In a grease dispenser, a thin steel tube covers the cartridge and is screwed by hand into an aluminium funnel. The tube is too thin to carry the thread; this part does. It also presses the cartridge onto its gasket.

Heights from the top of the cartridge's rim:
- Cartridge: rim Ø56.6 × 1, below 0; body Ø53.5 upward. It must be held central, with its rim pressed down all round.
- Funnel: thread M64 × 2 from 6.8 to 15.8; relief Ø64.4 from 3.3 to 6.8; below that a cone narrowing to Ø57.8 at −0.2. Its top face is at 17.3.
- Tube: steel, Ø58 outside, wall 0.8, lower end at 4. The joint is permanent and may deform the tube by up to 0.3 mm.
- Pull on the tube: 300 N upward. Hirers screw it in and out daily with greasy hands.

Quantity: 250 a year.

Daily screwing in an aluminium thread and a permanent joint to a steel tube suit a plain steel ring. It is bored, threaded and parted from thick S235 tube, which wastes less than solid bar, then zinc plated.

The ring is 17.3 mm high, flush with the funnel when closed. M64 × 2 engages over more than four turns, coarse enough to start easily with grease on it.

The Ø54 bore leaves the cartridge 0.25 mm a side. A Ø57.6 nose clears the funnel's cone and bears on the rim, with a bevel from nose to thread as its lead.

The tube drops into a Ø58.1 socket onto a step at 4 mm. A groove of Ø58.6 lies inside; the tube's wall is rolled out into it. The bead holds over 0.25 mm: 300 N on about 46 mm² is 6.5 MPa. Turning effort passes by friction in this rolled joint, which is to be tested.

CAD program (FreeCAD, mm):

```python
"""Barrel ring."""

import FreeCAD as App
import Part
from FreeCAD import Vector

LEAD_IN = 0.5
EDGE = 0.3
CUP_DEPTH = 20
CARTRIDGE_RIM_T = 1
SEAT_GASKET_SET = 1.7
CARTRIDGE_Z = -CUP_DEPTH + SEAT_GASKET_SET
BARREL_THREAD = 64
FERRULE_Z = CARTRIDGE_Z + CARTRIDGE_RIM_T
FERRULE_H, FERRULE_SEAT = -FERRULE_Z, 4
FERRULE_NOSE_D, FERRULE_NOSE_H, FERRULE_BORE = 57.6, 1.3, 54  # the nose centres the cartridge and bears on its rim
FERRULE_PLAY, BEAD_Z, BEAD_W, BEAD_DEPTH = 0.1, 5, 3, 0.3  # the tube is rolled out into the ring and its groove
BARREL_D = 58
CRIMP_RAMP = 1


def half_section(points):
    """A face in the XZ plane from (radius, z) corners, to be revolved about Z."""
    corners = [Vector(r, 0, z) for r, z in points]
    return Part.Face(Part.makePolygon(corners + corners[:1]))


def ferrule_outside():
    """(radius, z) from the lower face up."""
    nose, thread = FERRULE_NOSE_D / 2, BARREL_THREAD / 2
    return [(nose - EDGE, 0), (nose, EDGE), (nose, FERRULE_NOSE_H), (thread, FERRULE_NOSE_H + thread - nose), (thread, FERRULE_H - EDGE), (thread - EDGE, FERRULE_H)]


def ferrule_bore():
    """(radius, z) from the top down."""
    socket, bore, groove = (BARREL_D + FERRULE_PLAY) / 2, FERRULE_BORE / 2, FERRULE_SEAT + BEAD_Z
    low, high, floor = groove - BEAD_W / 2 + CRIMP_RAMP / 2, groove + BEAD_W / 2 - CRIMP_RAMP / 2, BARREL_D / 2 + BEAD_DEPTH
    return [(socket + LEAD_IN, FERRULE_H), (socket, FERRULE_H - LEAD_IN), (socket, high), (floor, high), (floor, low), (socket, low), (socket, FERRULE_SEAT),
            (bore + LEAD_IN, FERRULE_SEAT), (bore, FERRULE_SEAT - LEAD_IN), (bore, EDGE), (bore + EDGE, 0)]


ferrule = half_section(ferrule_outside() + ferrule_bore()).revolve(Vector(0, 0, 0), Vector(0, 0, 1), 360)

result = ferrule
Part.show(result)
```
